On the body side of each track wheel a guide must keep the 15 mm wide rubber track on its drum while leaving room for the gearbox housing that reaches into the wheel. Measured toward the body from the inner face of the drum's web, the drum's bore is 19.45 mm in radius, opening to 19.6, and ends at 13.9 mm; its 7 mm hub stands 3.8 mm out, and three 3.9 mm bosses for 2 mm screws stand 0.3 mm out on a 14.5 mm radius, at three of seven equal positions. The fixed housing begins with a 9.2 mm boss at 4.2 mm, and from 8 mm onward it and its screws fill a radius of up to 16.1 mm; the body's flank is at 20.7 mm, the next axle is 52 mm away, and the track's band lies at 25.1 mm radius, has teeth across its full width that reach 2.85 mm further in, and pushes sideways with up to 3 N; 80,000 a year, used in the wet.

Guide and mounting are far apart, so the part is a deep cup with a flange round its mouth. The cup's floor is 1.5 mm thick and is clamped against the drum's web. Its side fits the drum's bore with 0.2 mm of clearance and so centres the flange.

Inside, the cup is at least 17.85 mm in radius, which clears the housing by more than 1.5 mm as the wheel turns. That leaves walls of 1.3 to 1.4 mm, which ABS fills easily, and the inside opens by 1.2° so the core draws.

The flange is 25.7 mm in radius, 0.6 above the drum's rim and 0.6 clear of the next wheel. The ends of the track's teeth bear on it too, so the track would have to lift 3.45 mm to climb over it. It is lobed and hollow toward the track, and stays 2 mm off the body. Screw holes and boss recesses are repeated at all seven positions, so the fitter can put it on at any of them.

CAD program (CadQuery, mm):

```python
"""Inner flange. Lobed inner flange; its deep cup centres it in the drum and clears the gearbox pod.

z runs out along the axle, away from the body; the inner face of the drum's web, the brief's datum, is at z = -1.5.
"""

import math
import cadquery as cq

TRACK_W = 15
DRUM_W = TRACK_W + 0.4
FLANGE_R, LOBE_R = 25.7, 25.5
LOBES, LOBE_PHASE, INNER_LOBE_LAG = 9, -4, 9.5
LOBE_ROOT_H, LOBE_TIP_H = 4.8, 4.2
VALLEY_IN_H, VALLEY_OUT_H, VALLEY_FLAT, VALLEY_SLOPE = 4.2, 1.2, 0.4, 0.58
RING_OUT_R = 18.2
SPOKES = 7
WHEEL_WALL = 1.5
DRUM_BORE_R = 19.6
DRUM_HUB_D = 7
WHEEL_SCREW_R, WHEEL_BOSS_D = 14.5, 4
CLEAR_D = 2.3


def tan(degrees):
    return math.tan(math.radians(degrees))


def ruled(*outlines):
    """The solid between polygons of as many corners each."""
    return cq.Solid.makeLoft([cq.Wire.makePolygon([cq.Vector(*p) for p in points], close=True) for points in outlines], True)


def turned(profile):
    """The solid of revolution of these (radius, z) points."""
    return cq.Workplane("XZ").polyline(profile).close().revolve(360, (0, 0, 0), (0, 1, 0))


def valleys(drop=0.0):
    """The V notches between a flange's lobes."""
    fall = (VALLEY_IN_H - VALLEY_OUT_H) / (FLANGE_R - RING_OUT_R)

    def section(r, half):
        floor = VALLEY_IN_H - drop - fall * (r - RING_OUT_R)
        top = floor + (half - VALLEY_FLAT / 2) * VALLEY_SLOPE
        return [(r, -half, top), (r, -VALLEY_FLAT / 2, floor), (r, VALLEY_FLAT / 2, floor), (r, half, top)]

    notch = ruled(section(RING_OUT_R - 2, 5.5), section(FLANGE_R + 1, 9))
    return cq.Compound.makeCompound(
        [notch.rotate(cq.Vector(0, 0, 0), cq.Vector(0, 0, 1), LOBE_PHASE + (k + 0.5) * 360 / LOBES) for k in range(LOBES)]
    )


def lobed_ring():
    """The rim that guides the track, cored out under each lobe."""
    hollow = turned([
        (DRUM_BORE_R + 0.2, -1),
        (FLANGE_R - 1.3, -1),
        (FLANGE_R - 1.5, LOBE_TIP_H - WHEEL_WALL),
        (DRUM_BORE_R + 0.4, LOBE_ROOT_H - WHEEL_WALL - 0.1),
    ]).cut(valleys(1.9))
    return (
        turned([(RING_OUT_R - 0.1, 0), (FLANGE_R, 0), (LOBE_R, LOBE_TIP_H), (RING_OUT_R - 0.05, LOBE_ROOT_H)])
        .cut(valleys())
        .cut(hollow)
    )


floor = -2 * WHEEL_WALL
ring = lobed_ring().mirror("XY").rotate((0, 0, 0), (0, 0, 1), -INNER_LOBE_LAG).translate((0, 0, -DRUM_W))
cup = turned([
    (DRUM_HUB_D / 2 + 0.4, -WHEEL_WALL),
    (DRUM_BORE_R - 0.75, -WHEEL_WALL),
    (DRUM_BORE_R - 0.35, -WHEEL_WALL - 0.4),
    (DRUM_BORE_R - 0.2, -DRUM_W),
    (DRUM_BORE_R - 0.2, -DRUM_W - 1),
    (RING_OUT_R, -DRUM_W - 1),
    (RING_OUT_R - 0.4, floor),
    (DRUM_HUB_D / 2 + 0.4, floor),
])

core_r, core_h = RING_OUT_R - 0.35, DRUM_W + LOBE_ROOT_H
core = turned([(0, floor), (core_r, floor), (core_r + core_h * tan(1.2), floor - core_h), (0, floor - core_h)])

flange = (
    ring.union(cup)
    .cut(core)
    .copyWorkplane(cq.Workplane("XY", origin=(0, 0, -WHEEL_WALL)))
    .polarArray(WHEEL_SCREW_R, 0, 360, SPOKES)
    .cboreHole(CLEAR_D, WHEEL_BOSS_D + 0.2, 0.4)
)

result = flange
```
